This piece joins the elbow joint of a scanning arm to its forearm tube and turns the load path through a right angle. Datum: x is the forearm's axis, z the elbow's axis, and they cross at the origin.

- The elbow's rim meets it at z = 53.5 mm. A spigot 87.9 mm across reaches 6 mm below that face.
- The rim is 3.5 mm thick, with keyholes for ten M4 screws on a 102 mm circle. They stand at 30° steps, with the places on ±x left out. The screws are held in this piece.
- An M3 dog-point screw enters the spigot from the -x side, 3.2 mm below the face.
- The forearm tube, 75 mm outside, starts at x = 100 mm. It is bored 71 mm for 26 mm, and three 2.5 mm pins cross it 7 mm from its end, one on the +z side and the others 120° from it.
- A 3 mm bundle of wires passes inside from joint to tube.
- Worst load: 265 N m about z, in a sudden stop.
- Dust, oil mist and splashes.
- 300 a year.

The load has to turn a corner, with wires inside. Milled from solid, the piece would start as a block of about 183 x 118 x 94 mm, 5.5 kg, and cutters would have to follow a curved room. I cast it in A356 in a metal die on a sand core, which leaves a closed bend with a 4 mm wall.

Under the coupling face the wall thickens to a 14 mm land. The M4 threads are 9.2 mm deep and their drill goes to 11.3, so 2.7 mm of metal closes each hole. The pilot bore is 88 mm, 0.05 mm clear of the spigot on the radius.

At the other end a 25 mm sleeve enters the tube with 0.05 mm all round for adhesive, and the pins back up the bond. The sleeve is 70.9 mm outside and 62 inside. At the pin holes 265 N m gives about 19 MPa, which is low for this alloy. The seats are milled after casting, and the outside is painted with the fits masked.

The part in CadQuery (millimetres):

```python
"""Elbow counterpart."""

import math
import cadquery as cq

WRIST_OFFSET = 109.15  # axis 5 beside axis 1
WRIST_STEP = 94.65  # axis 4 to axis 6
PITCH = {4: 0.7}  # ISO metric coarse
TAP_DRILL = {4: 3.3}
LEAD_IN = 0.5
BOND_GAP = 0.05  # off a bonded sleeve's radius
SPIGOT = 6  # length of a coupling's pilot
LOCK_SCREW_AT = 3.2  # alignment screw behind a coupling's face

# Large joint module
BRANCH_R, BRANCH, OUT, RIM = 58, 68, 68, 3.5
M, SCREWS, SCREW_L, SCREW_R, WASHER_T = 4, 10, 12, 51, 0.8
PILOT_R = 44
THREAD = SCREW_L - RIM - WASHER_T + 1.5  # depth of a coupling's threads
STEP = 360 / (SCREWS + 2)
COUPLING = [side + k * STEP for side in (0, 180) for k in range(1, SCREWS // 2 + 1)]

FOREARM_TUBE_D = 75
FOREARM_TUBE_WALL = 2.5
SLEEVE_L = 25
SOCKET_CUT = 0.5
FOREARM_STEP = BRANCH + OUT + WRIST_STEP - WRIST_OFFSET
ELBOW_FACE = FOREARM_STEP - OUT  # the counterpart's coupling above the forearm's axis
ELBOW_REACH, ELBOW_MOUTH_R = 100, 39
ELBOW_WALL, ELBOW_LAND = 4, 14
ELBOW_ROWS = [(58, 48, -58, 48, 58), (58, 46, -56, 20, 59), (60, 43, -37, -10, 54), (64, 41, 2, -34, 48), (72, 40, 48, -40, 41), (90, 39, 90, -39, 39)]
TUBE_PIN_D, TUBE_PIN_L, TUBE_PIN_AT = 2.5, 6, 7  # grooved pins clock each bonded end and back up its bond
FOREARM_PINS = (60, 180, 300)
PIN_HOLE_DEPTH = TUBE_PIN_L + 1.5  # through tube and sleeve
FOREARM_SLEEVE_R = FOREARM_TUBE_D / 2 - FOREARM_TUBE_WALL + SOCKET_CUT - BOND_GAP


def on_circle(r, angles):
    return [(r * math.cos(math.radians(a)), r * math.sin(math.radians(a))) for a in angles]


def across_x(x):
    """Workplane across the forearm's axis."""
    return cq.Workplane(cq.Plane(origin=(x, 0, 0), xDir=(0, 0, 1), normal=(1, 0, 0)))


def tapped(body, face, points, m, depth):
    """Blind threads, drilled three pitches deeper."""
    threads = face.pushPoints(points).circle(m / 2).extrude(-depth)
    drills = face.pushPoints(points).circle(TAP_DRILL[m] / 2).extrude(-depth - 3 * PITCH[m])
    return body.cut(threads).cut(drills)


def elbow_bend(wall=0):
    """The counterpart's bend from the elbow's coupling to the forearm; with wall, the room inside it."""
    rows = []
    for x0, z0, x1, z1, half in ELBOW_ROWS:
        across = cq.Vector(x0 - x1, 0, z0 - z1)
        rows.append(
            cq.Wire.makeEllipse(
                across.Length / 2 - wall,
                min(half, across.Length / 2) - wall,
                cq.Vector((x0 + x1) / 2, 0, (z0 + z1) / 2),
                across.cross(cq.Vector(0, 1, 0)),
                across,
            )
        )
    return cq.Workplane(obj=cq.Solid.makeLoft(rows))


def elbow_skin():
    z, mouth = ELBOW_ROWS[0][1], ELBOW_ROWS[-1][0]
    return (
        elbow_bend()
        .union(cq.Workplane(origin=(0, 0, z)).circle(BRANCH_R).extrude(ELBOW_FACE - z))
        .union(across_x(mouth).circle(ELBOW_MOUTH_R).extrude(ELBOW_REACH - mouth))
        .union(across_x(ELBOW_REACH).circle(FOREARM_SLEEVE_R).extrude(SLEEVE_L))
    )


def elbow_room():
    """Cored; it leaves a land for the coupling's threads and a sleeve for the tube."""
    mouth, sleeve = ELBOW_ROWS[-1][0], round(FOREARM_SLEEVE_R - ELBOW_WALL)
    land = cq.Workplane(origin=(0, 0, ELBOW_FACE - ELBOW_LAND)).rect(400, 400).extrude(100)
    opening = cq.Workplane(origin=(0, 0, ELBOW_FACE + 5)).circle(PILOT_R - 1).extrude(-ELBOW_LAND - 10)
    end = ELBOW_REACH + SLEEVE_L + 5
    outlet = (
        cq.Workplane("XZ")
        .polyline([
            (mouth, 0),
            (mouth, ELBOW_MOUTH_R - ELBOW_WALL - 0.1),
            (ELBOW_REACH + 2, sleeve),
            (end, sleeve),
            (end, 0),
        ])
        .close()
        .revolve(360, (0, 0), (1, 0))
    )
    return elbow_bend(ELBOW_WALL).cut(land).union(opening).union(outlet)


def coupling_seat(body):
    """Pilot bore, threads and alignment screw of the side of a coupling that holds the screws."""
    pilot = (
        cq.Workplane("XZ", origin=(0, 0, ELBOW_FACE))
        .polyline([
            (0, 0),
            (PILOT_R + LEAD_IN, 0),
            (PILOT_R, -LEAD_IN),
            (PILOT_R, -SPIGOT - 1),
            (0, -SPIGOT - 1),
        ])
        .close()
        .revolve(360, (0, 0), (0, 1))
    )
    face = cq.Workplane(origin=(0, 0, ELBOW_FACE))
    lock_screw = (
        cq.Workplane("YZ", origin=(-BRANCH_R - 1, 0, ELBOW_FACE - LOCK_SCREW_AT))
        .circle(3 / 2)
        .extrude(BRANCH_R - PILOT_R + 2)
    )
    return tapped(body.cut(pilot), face, on_circle(SCREW_R, COUPLING), M, THREAD).cut(lock_screw)


def pin_holes(body):
    for y, z in on_circle(1, [a - 90 for a in FOREARM_PINS]):
        outside = cq.Plane(
            origin=(ELBOW_REACH + TUBE_PIN_AT, y * FOREARM_TUBE_D / 2, z * FOREARM_TUBE_D / 2),
            xDir=(1, 0, 0),
            normal=(0, y, z),
        )
        body = body.cut(cq.Workplane(outside).circle(TUBE_PIN_D / 2).extrude(-PIN_HOLE_DEPTH))
    return body


elbow = elbow_skin().cut(elbow_room())
elbow = coupling_seat(elbow)
elbow = pin_holes(elbow)

result = elbow
```
